One axle carries both leg rotors of a toy spider and the slipping clutch that drives them. From its middle, two bearing holes of 2.57 mm lie from 7.1 to 8.3 mm on each side. Pressed hubs start at 8.5 mm, and their sockets, 2.1 mm across with a flat 0.8 mm from the axis, end at 14.8 mm. Both hubs must sit at the same angle. Toward one end, a clutch dog with a 2.66 mm square hole lies from 4.6 to 6.2 mm, and is pushed outward by a spring of up to 8.4 N. The spring's other end rests on a washer and a size 2 E-ring, whose inner face is at 5.9 mm on the other side. The gear between them turns on the axle in a 2.57 mm hole. The clutch passes up to 60 mN m, and a knock of 5 N may land on a foot 80 mm from the middle. Nobody may adjust the spring. We need 200,000 a year.

The knock sets the strength. It acts 71.5 mm outside the hub's inner end, so the axle sees 5 x 71.5 = 358 N mm. On a 2.2 mm end with a flat, about 0.85 mm³, that is 420 MPa. Soft steel would bend, so I use boron steel, hardened after forming.

At this volume cold heading from wire is the way: it upsets the 2.7 mm square for the dog and the 4.6 mm shoulder behind it without cutting chips. The shoulder is 0.6 mm thick and takes the spring's push. A groove 2.0 mm across takes the E-ring, so shoulder and groove fix the spring's length.

The body is 2.5 mm thick. The ends are thinner, at 2.2 mm, so that a rolled knurl for the hubs still passes the bearings and the gear. A smooth end would be only 0.1 mm larger than the hubs' 2.1 mm sockets, so I have a diamond knurl 2.3 mm across rolled on each, from 8.8 to 14.55 mm from the middle: its crests are 0.2 mm larger than the sockets, and bite. It is rolled before the flats are made, while the ends are still round, and before the axle is hardened. The program gives the knurl's size and place and, as with a thread, draws the ends smooth. Both ends have a flat 0.8 mm from the axis in the same plane, which keeps the rotors in step.

The model, in build123d:

```python
"""Axle. A shoulder and a square for the dog, a groove for the clip, and two thinner ends with flats for the hubs."""

import math
from build123d import *

DRAFT = 1.0
SLEEVE_Y = 8.5
AXLE_D = 2.5
AXLE_LENGTH = 29.6
AXLE_CHAMFER = 0.25
END_D, END_FLAT = 2.2, 0.8  # the flats of both ends lie in one plane, this far from the axis, and put the rotors in step
# Diamond knurls, 2.3 across, hold the hubs; they are rolled between these heights before the flats are made, and drawn smooth
KNURLS = [(AXLE_CHAMFER - AXLE_LENGTH / 2, -SLEEVE_Y - 0.3), (SLEEVE_Y + 0.3, AXLE_LENGTH / 2 - AXLE_CHAMFER)]
GEAR_DEPTH = 3.5
GEAR_WEB = 1.1
GEAR_HUB = 2.0
DOG_THICK = 1.6
DOG_SQUARE = 2.7
DOG_DEPTH = GEAR_DEPTH + GEAR_WEB
SHOULDER_D, SHOULDER_THICK, SHOULDER_DEPTH = 4.6, 0.6, DOG_DEPTH + DOG_THICK
SPRING_FITTED = 6.5
SEAT_THICK = 0.9
SPRING_DEPTH = GEAR_DEPTH - GEAR_HUB - SPRING_FITTED
GROOVE_D = 2.0
GROOVE_WIDTH = 0.5
CLIP_THICK = 0.4
CLIP_DEPTH = SPRING_DEPTH - SEAT_THICK - CLIP_THICK


def block(x, y, z, corner=0.0, draft=DRAFT):
    """A block over the spans x and y that narrows by the draft from z[0] to z[1]."""
    with BuildPart() as part:
        for height, less in zip(z, (0, abs(z[1] - z[0]) * math.tan(math.radians(draft)))):
            with BuildSketch(Plane((sum(x) / 2, sum(y) / 2, height))) as outline:
                Rectangle(abs(x[1] - x[0]) - 2 * less, abs(y[1] - y[0]) - 2 * less)
                if corner:
                    fillet(outline.vertices(), corner - less)
        loft(ruled=True)
    return part.part


def turned(profile, corner=0.0, corners=()):
    """A solid of revolution about Z through points (r, z); the points numbered in corners are rounded."""
    with BuildPart() as part:
        with BuildSketch(Plane.XZ) as outline:
            Polygon(*profile, align=None)
            if corners:
                fillet([v for v in outline.vertices() if any(math.dist((v.X, v.Y), profile[k]) < 1e-4 for k in corners)], corner)
        revolve(axis=Axis.Z)
    return Rot(0, 0, 50) * part.part


def around(centre, width):
    return centre - width / 2, centre + width / 2


def axle_profile():
    """The axle's round outline, (r, z), from which the model cuts the square, flats and groove."""
    r, end = AXLE_D / 2, AXLE_LENGTH / 2
    nose = [(r, SLEEVE_Y - 0.1), (END_D / 2, SLEEVE_Y + 0.2), (END_D / 2, end - AXLE_CHAMFER), (END_D / 2 - AXLE_CHAMFER, end), (0, end)]
    corner, far = DOG_SQUARE / math.sqrt(2) - 0.15, SHOULDER_DEPTH + SHOULDER_THICK
    middle = [(r, DOG_DEPTH + 0.05), (corner, DOG_DEPTH + 0.25), (corner, SHOULDER_DEPTH), (SHOULDER_D / 2, SHOULDER_DEPTH), (SHOULDER_D / 2, far), (r, far)]
    return [*((v, -z) for v, z in nose[::-1]), *middle, *nose]


with BuildPart() as part:
    add(turned(axle_profile()))
    with BuildSketch(Plane.XY.offset(DOG_DEPTH)):
        Circle(SHOULDER_D / 2)
        Rectangle(DOG_SQUARE, DOG_SQUARE, mode=Mode.SUBTRACT)
    extrude(amount=DOG_THICK, mode=Mode.SUBTRACT)
    for way in (1, -1):
        add(block((END_FLAT, AXLE_D), around(0, 2 * AXLE_D), (way * SLEEVE_Y, way * AXLE_LENGTH), draft=0), mode=Mode.SUBTRACT)
    with BuildSketch(Plane.XY.offset(CLIP_DEPTH)):
        Circle(AXLE_D)
        Circle(GROOVE_D / 2, mode=Mode.SUBTRACT)
    extrude(amount=GROOVE_WIDTH, mode=Mode.SUBTRACT)

result = part.part
```
